Six countersunk screws round a robot's joint must be hidden from hands and dust, yet a fitter has to get at them without tools. Design the cover; each arm has two such joints, so 2,000 a year.

Start at the shoulder where the arm's Ø120 outside drops to a Ø116 seat. The seat runs 34.5 mm to the neck's end. At 35 mm is the face of the neighbouring Ø120 link, which turns past at 180°/s and must not be rubbed. A groove 2.5 wide and 0.8 deep goes round the seat from 13.5 to 16 mm. The screw heads lie 7 mm from the shoulder, 0.4 below the surface.

The cover may stand up to 1 mm above the Ø120. For service it has to slide back over the Ø120 barrel and return many times. Indoors, with skin contact and some oil on gloves.

What has to stretch over a Ø120 barrel and come back unchanged is best made of rubber. Silicone keeps its stretch over years, and pressing suits a plain ring at 2,000 a year.

The bore is moulded at Ø114.3, 1.5% under the Ø116 seat, so the band holds itself without glue. A bead inside, 0.7 high and 2.3 wide, drops into the groove and stops the band from creeping toward the turning link. Its edges are chamfered, and it strips off the mould's plug.

The band is 34.6 wide. Pushed against the shoulder, it leaves 0.4 to the link that turns past.

The wall is 2.5 as moulded and hardly thins when stretched. The band therefore stands about 0.45 above the Ø120 barrel, inside the 1 mm allowed.

CAD program (OpenSCAD, mm):

```openscad
// Band 25. A silicone sleeve over the radial screws. The seat's shoulder is at z = 45, and the face of the link that turns past at z = 10.

$fn = 360;

LARGE_R = 60;
BAND_WIDTH = 35;
BAND_WALL = 2;
BAND_GAP = 0.4;
// the band is drawn as moulded, under the size of its seat; stretched on, it stands about 0.45 above the barrel
BAND_STRETCH = 0.015;
BAND_SUNK = 0.4;
// keeps a band in its seat
BEAD_WIDTH = 2.5;
BEAD_DEPTH = 0.8;

barrel_r = LARGE_R;
screw = 4;
ring_top = 23;
face = 34;

band_front = face + 11;
link_face = band_front - BAND_WIDTH;
skirt_end = ring_top + screw + 1;

r = (barrel_r - BAND_WALL) * (1 - BAND_STRETCH);
groove = skirt_end + 1.1;
bead_r = r - BEAD_DEPTH + 0.1;
bead_top = groove + BEAD_WIDTH - 0.2;
bead_chamfer = 0.3;

module band() {
    rotate_extrude()
        polygon([
            [r, link_face + BAND_GAP],
            [barrel_r - BAND_SUNK, link_face + BAND_GAP],
            [barrel_r - BAND_SUNK, band_front],
            [r, band_front],
            [r, bead_top],
            [bead_r + bead_chamfer, bead_top],
            [bead_r, bead_top - bead_chamfer],
            [bead_r, groove + bead_chamfer],
            [bead_r + bead_chamfer, groove],
            [r, groove]
        ]);
}

band();
```
